The turning head of a laser scanner sits on this shaft, and the laser fires through its middle.

- Datum: the housing's front face, on the axis; z forward.
- Clear path for the light: 18 mm across.
- Bearings 25 x 37 x 7 mm, at z = -15 to -8 and -42 to -35, with a spacer between. Their inner rings are 28.8 mm across and must not creep.
- The housing's hole is 33 mm wide from z = -8 to 0.
- Head: a 44 mm bore from z = 1, seated at z = 10. A 3 mm dowel at x = -18.5 sets its angle. Two radial M3 screws at z = 5.5, 45 degrees either side of -x, hold it.
- Belt pulley: bore 25 mm, z = -66 to -42, with a set screw from +y at z = -62.8.
- Code disc: bore 25 mm, z = -67 to -66, glued to the pulley.
- 15 rev/s, 0.065 N m, head 0.8 kg, 0 to 30 °C. One a year.

The beam fixes the bore at 18 mm and the bearings fix the journal at 25 mm, which leaves a wall of 3.5 mm, ample for 0.065 N m.

The journal is 0.006 mm over size so that the inner rings cannot creep. That grip decides the material. Cooled by 20 K, an aluminium shaft would shrink about 0.0055 mm more than the steel rings and lose nearly all of it; stainless 303 loses about 0.0025 mm.

Journal, shoulder and head pilot are turned in one chucking, so the head runs true to the bearings. Behind the rear bearing the shaft drops to 24.98 mm: pulley and disc slide on, and only the journal has to be pressed through the bearings. It ends 1 mm past the disc, which it centres.

A 28.5 mm neck stops the front ring and clears the housing. The flange is 9 mm thick, with the M3 threads at mid-thickness. A small flat under the set screw fixes the pulley's angle.

The model, in CadQuery:

```python
"""Spindle. Its end centres the code disc; the dowel and the flat tie the disc's index to the beam."""

import cadquery as cq

FLANGE_FLOOR = 8
HEAD_GAP = 1
HEAD_BEARING = (25, 37, 7)
BEARING_GAP = 20
JOURNAL_GRIP = 0.006
SPINDLE_FLANGE = (44, 9)
SPINDLE_NECK = 28.5
SPINDLE_BORE = 18
SPINDLE_FLAT = (11.9, 6)
HEAD_SCREW_SPREAD = 45
HEAD_DOWEL_X = -18.5
DOWEL = (3, 12)
DISC_PILOT = 2
PULLEY_END = -66
HEAD_THREAD = 8
REAR_BEARING_Z = -FLANGE_FLOOR - 2 * HEAD_BEARING[2] - BEARING_GAP
SPINDLE_END = PULLEY_END - DISC_PILOT
HEAD_SCREW_Z = HEAD_GAP + SPINDLE_FLANGE[1] / 2
PITCH = {2.5: 0.45, 3: 0.5, 4: 0.7, 5: 0.8, 6: 1, 8: 1.25, 10: 1.5, 12: 1.75}
LEAD_IN = 0.5
SLIP = 0.02


def tapped(d, spot, along, depth):
    """Blind threads, with the tap drill three pitches deeper."""
    plane = cq.Plane(origin=spot, normal=along)
    thread = cq.Workplane(plane).circle(d / 2).extrude(depth)
    drill = cq.Workplane(plane).circle(round(d - PITCH[d], 1) / 2).extrude(depth + 3 * PITCH[d])
    return thread.union(drill)


HEAD_SEAT, HEAD_HUB = HEAD_GAP + SPINDLE_FLANGE[1], SPINDLE_FLANGE[0] / 2

JOURNAL, PULLEY_SEAT, SET_SCREW_Z = (HEAD_BEARING[0] + JOURNAL_GRIP) / 2, (HEAD_BEARING[0] - SLIP) / 2, PULLEY_END + 3.2
SPINDLE_SKIN = [(PULLEY_SEAT - LEAD_IN, SPINDLE_END), (PULLEY_SEAT, SPINDLE_END + LEAD_IN), (PULLEY_SEAT, REAR_BEARING_Z), (JOURNAL, REAR_BEARING_Z + LEAD_IN), (JOURNAL, -FLANGE_FLOOR),
                (SPINDLE_NECK / 2, -FLANGE_FLOOR), (SPINDLE_NECK / 2, HEAD_GAP), (HEAD_HUB - SLIP, HEAD_GAP)]
SPINDLE_NOSE = [(HEAD_HUB - SLIP, HEAD_SEAT - LEAD_IN), (HEAD_HUB - LEAD_IN, HEAD_SEAT)]

part = (
    cq.Workplane("XZ")
    .polyline([(SPINDLE_BORE / 2, SPINDLE_END)] + SPINDLE_SKIN + SPINDLE_NOSE + [(SPINDLE_BORE / 2, HEAD_SEAT)])
    .close()
    .revolve(360, (0, 0, 0), (0, 1, 0))
)

flat = (
    cq.Workplane("XY")
    .box(2 * JOURNAL, JOURNAL - SPINDLE_FLAT[0], SPINDLE_FLAT[1])
    .translate((0, (SPINDLE_FLAT[0] + JOURNAL) / 2, SET_SCREW_Z))
)
part = part.cut(flat)

head_screw = tapped(3, (-HEAD_HUB, 0, HEAD_SCREW_Z), (1, 0, 0), HEAD_THREAD)
for s in (-1, 1):
    part = part.cut(head_screw.rotate((0, 0, 0), (0, 0, 1), s * HEAD_SCREW_SPREAD))

dowel_hole = (
    cq.Workplane("XY", origin=(HEAD_DOWEL_X, 0, HEAD_SEAT))
    .circle(DOWEL[0] / 2)
    .extrude(-(DOWEL[1] / 2 + 1))
)
part = part.cut(dowel_hole)

result = part
```
